Nine cables, 4 to 14 mm thick, run over a vehicle's flameproof battery housing, most of them from the front right to the rear. They need a support that they can be tied to.

Take the tops of the two cross members as height zero, and the point midway between them as the centre. The members' centre lines are 330 each side of it, and each member is 60 wide. The battery's flame path runs along the housing's edges, 220 each side of the centre and 34.6 high. No solid part may come within 40 mm of it. The lid's screw heads reach 61.7.

The cables leave at both ends and must not meet a sharp edge there. The vehicle shakes on rough floors. We need 20 a year.

The flame path sets the height. The tray's floor has its underside at 75, which is 40.4 above the path and 13 above the screw heads. The legs stand 268 from the centre at their inner faces, 48 outside the path.

One laser-cut blank of 2 mm stainless 304 folds into the whole tray, 240 wide and 540 long. The long sides turn up by 18 to keep the cables in. The ends turn down, so that cables leave over a bend and not over a cut edge. The side lips stop 6 mm short of the ends, which lets the two directions of bend meet without tearing.

Only a leg 60 wide goes down at each end. Its foot runs outward onto the cross member, with two 4.5 mm holes. Eighteen 10 mm holes in three rows take cable ties anywhere across the width.

The part in FreeCAD (millimetres):

```python
"""Cable tray."""

import FreeCAD as App
import Part
from FreeCAD import Vector

SKIN = 2
SKIN_R = 2
TUBE_H = 100
FRAME_Z = 195
FRAME_TOP = FRAME_Z + TUBE_H
BAY_Y = 330
TRAY_W = 240
TRAY_L = 540
TRAY_Z = 372
TRAY_LEG = 60
TRAY_LIP = 18
TRAY_SCREWS = (-15, 15)
CLEAR = {3: 3.4, 4: 4.5, 5: 5.5, 6: 6.6, 8: 9, 10: 11, 12: 13.5}


def through(shape, spots, d):
    """Holes right through, along z."""
    return shape.cut([Part.makeCylinder(d / 2, TRAY_H + TRAY_LIP + 2, Vector(x, y, -1)) for x, y in spots])


def bent_sheet(path, t, r, along):
    """A bent sheet, extruded by along: path is one of its faces, the metal lies to the left, r is the inner radius."""
    normal = Vector(along).normalize()
    ways = [(b - a).normalize() for a, b in zip(path, path[1:])]
    left = [normal.cross(w) for w in ways]
    other = [path[0] + left[0] * t]
    other += [p + (a + b) * (t / (1 + a.dot(b))) for p, a, b in zip(path[1:], left, left[1:])]
    other.append(path[-1] + left[-1] * t)
    sheet = Part.Face(Part.makePolygon(path + other[::-1] + path[:1])).extrude(along)

    inner, outer = [], []
    for k in range(1, len(path) - 1):
        left_turn = ways[k - 1].cross(ways[k]).dot(normal) > 0
        inner.append(other[k] if left_turn else path[k])
        outer.append(path[k] if left_turn else other[k])
    for corners, radius in ((inner, r), (outer, r + t)):
        middles = [p + along * 0.5 for p in corners]
        edges = [e for e in sheet.Edges if any((e.CenterOfMass - m).Length < 0.001 for m in middles)]
        sheet = sheet.makeFillet(radius, edges)
    return sheet


BEND_ROOM = SKIN + SKIN_R
TRAY_H, TRAY_WALL_Y, TRAY_NOTCH = TRAY_Z - FRAME_TOP, TRAY_L / 2, BEND_ROOM + SKIN

hat = [(BAY_Y + 16, SKIN), (TRAY_WALL_Y, SKIN), (TRAY_WALL_Y, TRAY_H), (-TRAY_WALL_Y, TRAY_H), (-TRAY_WALL_Y, SKIN), (-BAY_Y - 16, SKIN)]
trough = [(-TRAY_W / 2, TRAY_H + TRAY_LIP), (-TRAY_W / 2, TRAY_H - SKIN), (TRAY_W / 2, TRAY_H - SKIN), (TRAY_W / 2, TRAY_H + TRAY_LIP)]

# the cables leave over a bend at each end
half = TRAY_W / 2 - TRAY_NOTCH
tray = bent_sheet([Vector(-half, y, z) for y, z in hat], SKIN, SKIN_R, Vector(2 * half, 0, 0))
for s in (-1, 1):  # beside the legs only a lip is left
    corner = Vector(s * (TRAY_W + TRAY_LEG) / 2 - TRAY_W / 2, -TRAY_L, 0)
    tray = tray.cut(Part.makeBox(TRAY_W, 2 * TRAY_L, TRAY_H - TRAY_LIP, corner))

half = TRAY_L / 2 - TRAY_NOTCH
tray = tray.fuse(bent_sheet([Vector(x, half, z) for x, z in trough], SKIN, SKIN_R, Vector(0, -2 * half, 0))).removeSplitter()

tray = through(tray, [(x, s * BAY_Y) for x in TRAY_SCREWS for s in (-1, 1)], CLEAR[4])
tray = through(tray, [(x, y) for x in range(-100, 101, 40) for y in (-200, 0, 200)], 10)  # for cable ties

result = tray
Part.show(result)
```
